This ring closes the front of a robot's elbow gearbox, where the forearm rolls. It clamps the outer rings of two ball bearings and carries the shaft seal. Take the gearbox's front face as zero, forward positive. The bearings sit in a 125 mm bore and end at −2.3, with a shim on top, 0.3 mm as drawn and picked in steps of 0.02 mm so that the ring nips them by 0.03 mm. Eight M5 tapped holes lie on a 145 mm circle. A 110 mm hub turns through the ring, sealed by a 110 × 130 × 12 lip seal, pressed in from the front. The rolling forearm's face is at +27 and must not touch. With forearm and load hanging and jerking, the bearings pull forward with up to 2 kN. The gearbox nose is 160 mm across. Grease behind, spatter and dust in front; the joint on the gearbox's face gets flange sealant. We build 1,200 a year.

Everything here is concentric, so it is a turned part. Aluminium is strong enough: eight M5 at about 4 kN each clamp with 32 kN against a pull of 2.

A 2 mm spigot enters the bearing bore and presses on the shim. At 124.88 mm it has 0.12 mm of play, which centres the seal well enough. Behind the seal the bore is 119 mm, so the 110 mm hub turns free and the seal still has a shoulder to seat against. The seal bore is 13 mm deep for the 12 mm seal.

The front ends at 25 mm, which leaves 2 mm to the forearm. The screw heads are therefore sunk 7 mm. Their 9.5 mm pockets leave 2.75 mm to the seal bore and about 1.75 mm to the outside, so the ring can't get much slimmer. Outside it steps from 162 down to 158 mm. It is painted.

The part in build123d (millimetres):

```python
"""Bearing ring. z points forward, and the gearbox's front face, the brief's zero, is at z = 335."""

import math
from collections import namedtuple
from build123d import *

SLIP = 0.04  # clearance of a pilot, off the shaft
LEAD_IN = 0.4
PITCH = {3: 0.5, 4: 0.7, 5: 0.8, 6: 1, 8: 1.25, 10: 1.5, 12: 1.75, 16: 2}
CLEARANCE = {3: 3.4, 4: 4.5, 5: 5.5, 6: 6.6, 8: 9, 10: 11, 12: 13.5, 16: 18}


def at(axis, level, u=0, v=0):
    """The point at that level along an axis; u and v are the other two coordinates, in the order x, y, z."""
    return Vector({"X": (level, u, v), "Y": (u, level, v), "Z": (u, v, level)}[axis[-1]])


def way(side):
    return at(side, -1 if side[0] == "-" else 1)


def seat(side, level, spot=(0, 0), turn=0):
    """A place on a face, with z toward that side."""
    return Plane(at(side, level, *spot), x_dir=at(side, 0, 1, 0), z_dir=way(side)).location * Rot(0, 0, turn)


def polar(radius, angle, about=(0, 0)):
    return about[0] + radius * math.cos(math.radians(angle)), about[1] + radius * math.sin(math.radians(angle))


def ring(count, across, start=0, about=(0, 0)):
    return [polar(across / 2, start + 360 * k / count, about) for k in range(count)]


def oblong(u0, u1, v0, v1, r=0):
    return [(u0, v0, r), (u1, v0, r), (u1, v1, r), (u0, v1, r)]


def corner_arcs(corners, inset=0):
    """Start, middle, end and signed radius of the arc at each corner (u, v, radius) of an outline moved in by inset."""
    points = [Vector(u, v) for u, v, _ in corners]
    sense = math.copysign(1, sum(a.cross(b).Z for a, b in zip(points, points[1:] + points[:1])))
    arcs = []
    for k, p in enumerate(points):
        a, b = (p - points[k - 1]).normalized(), (points[(k + 1) % len(points)] - p).normalized()
        turn = math.atan2(a.cross(b).Z, a.dot(b))
        hand = math.copysign(1, turn)
        p = p + Vector(-a.Y - b.Y, a.X + b.X) * (sense * inset / (1 + a.dot(b)))
        r = max(corners[k][2] - inset * hand * sense, 0.5) if corners[k][2] else 0
        reach = r * math.tan(abs(turn) / 2)
        arcs.append((p - a * reach, p + (b - a).normalized() * (r / math.cos(turn / 2) - r), p + b * reach, r * hand))
    return arcs


def outline(axis, level, corners, inset=0):
    arcs = [([at(axis, level, p.X, p.Y) for p in arc[:3]], arc[3]) for arc in corner_arcs(corners, inset)]
    edges = []
    for (points, r), (following, _) in zip(arcs, arcs[1:] + arcs[:1]):
        edges += [Edge.make_three_point_arc(*points)] if r else []
        edges.append(Edge.make_line(points[2], following[0]))
    return Wire(edges)


def prism(axis, low, high, corners, inset=0):
    return Solid.extrude(Face(outline(axis, low, corners, inset)), at(axis, high - low))


Cut = namedtuple("Cut", "kind name axis start end spots size cored", defaults=[0])


def drilled(name, axis, start, end, spots, d):
    return Cut("drill", name, axis, start, end, spots, d)


def sunk(name, axis, start, end, spots, d):
    return Cut("sink", name, axis, start, end, spots, d)


def pilot_hole(cut):
    """Diameter of the drill that goes before a tap or reamer, and how much deeper it goes."""
    if cut.kind == "tap":
        return round(cut.size - PITCH[cut.size], 2), 2 * PITCH[cut.size]
    return (round(cut.size - 0.21, 1), int(cut.kind == "ream")) if cut.kind in ("ream", "jig") else (cut.size, 0)


def machine(cuts):
    """Takes the features out of the part that is being built."""
    for cut in cuts:
        if cut.kind == "face":
            add(prism(cut.axis, cut.start, cut.end, cut.spots), mode=Mode.SUBTRACT)
            continue
        r, depth = cut.size / 2, abs(cut.end - cut.start)
        wall = [(r + LEAD_IN, 0), (r, LEAD_IN), (r, depth)] if cut.kind == "bore" else [(r, 0), (r, depth)]
        if cut.kind in ("drill", "tap", "ream", "jig"):
            d, more = pilot_hole(cut)
            wall += [(d / 2, depth), (d / 2, depth + more)] if more else []
            depth += more + d / 2 * math.tan(math.radians(20))
        section = Face(Wire.make_polygon([(u, 0, -v) for u, v in [(0, 0), *wall, (0, depth)]]))
        hole, side = Solid.revolve(section, 360, Axis.Z), "+-"[cut.start < cut.end] + cut.axis
        add([seat(side, cut.start, spot) * hole for spot in cut.spots], mode=Mode.SUBTRACT)


Round = namedtuple("Round", "outside inside cuts screwed grooves", defaults=[(), (), (), ()])


def steps(z, *lands):
    """A stepped profile from z upward; each land is (diameter, z at its end)."""
    starts = [z] + [end for _, end in lands]
    return [point for (d, end), start in zip(lands, starts) for point in ((d, start), (d, end))]


def chamfered(profile, outward):
    """The profile with a lead-in on each square edge; outward is 1 for the outside and -1 for a bore."""
    far = -1000 * outward
    points, result = [(far, profile[0][1]), *profile, (far, profile[-1][1])], []
    for (d0, z0), (d, z), (d1, z1) in zip(points, points[1:], points[2:]):
        if z0 == z and d1 == d and (d - d0) * outward > 3 * LEAD_IN:
            result += [(d - 2 * LEAD_IN * outward, z), (d, z + LEAD_IN)]
        elif z1 == z and d0 == d and (d - d1) * outward > 3 * LEAD_IN:
            result += [(d, z - LEAD_IN), (d - 2 * LEAD_IN * outward, z)]
        else:
            result.append((d, z))
    return result


def half_section(outside, inside=()):
    bore = chamfered(inside, -1) if inside else [(0, outside[0][1]), (0, outside[-1][1])]
    return Face(Wire.make_polygon([(d / 2, 0, z) for d, z in chamfered(outside, 1) + bore[::-1]]))


def turn(shape):
    """Adds a turned body, with its grooves and holes, to the part that is being built."""
    revolve(half_section(shape.outside, shape.inside), Axis.Z)
    for root, low, high in shape.grooves:
        revolve(Face(outline("Y", 0, oblong(root / 2, root, low, high))), Axis.Z, mode=Mode.SUBTRACT)
    machine(shape.cuts)


GEARBOX_FRONT = 335
ROLL_BEARING = (100, 125, 13)
RING_SPIGOT = GEARBOX_FRONT - 2
ROLL_RING_SCREWS = ring(8, 145, 22.5)
FOREARM_ROOT = 362
ROOT_PILOT = 110
ROLL_SEAL = (ROOT_PILOT, 130, 12)
RING_FRONT, RING_HEADS = FOREARM_ROOT - 2, FOREARM_ROOT - 9
BEARING_RING = Round(steps(RING_SPIGOT, (ROLL_BEARING[1] - 3 * SLIP, GEARBOX_FRONT), (162, 347), (158, RING_FRONT)), steps(RING_SPIGOT, (119, RING_FRONT - 13), (ROLL_SEAL[1], RING_FRONT)),
                     [drilled("screws", "Z", RING_FRONT, GEARBOX_FRONT - 1, ROLL_RING_SCREWS, CLEARANCE[5]), sunk("heads", "Z", RING_FRONT, RING_HEADS, ROLL_RING_SCREWS, 9.5)])
shape = BEARING_RING

with BuildPart() as piece:
    turn(shape)

result = piece.part
```
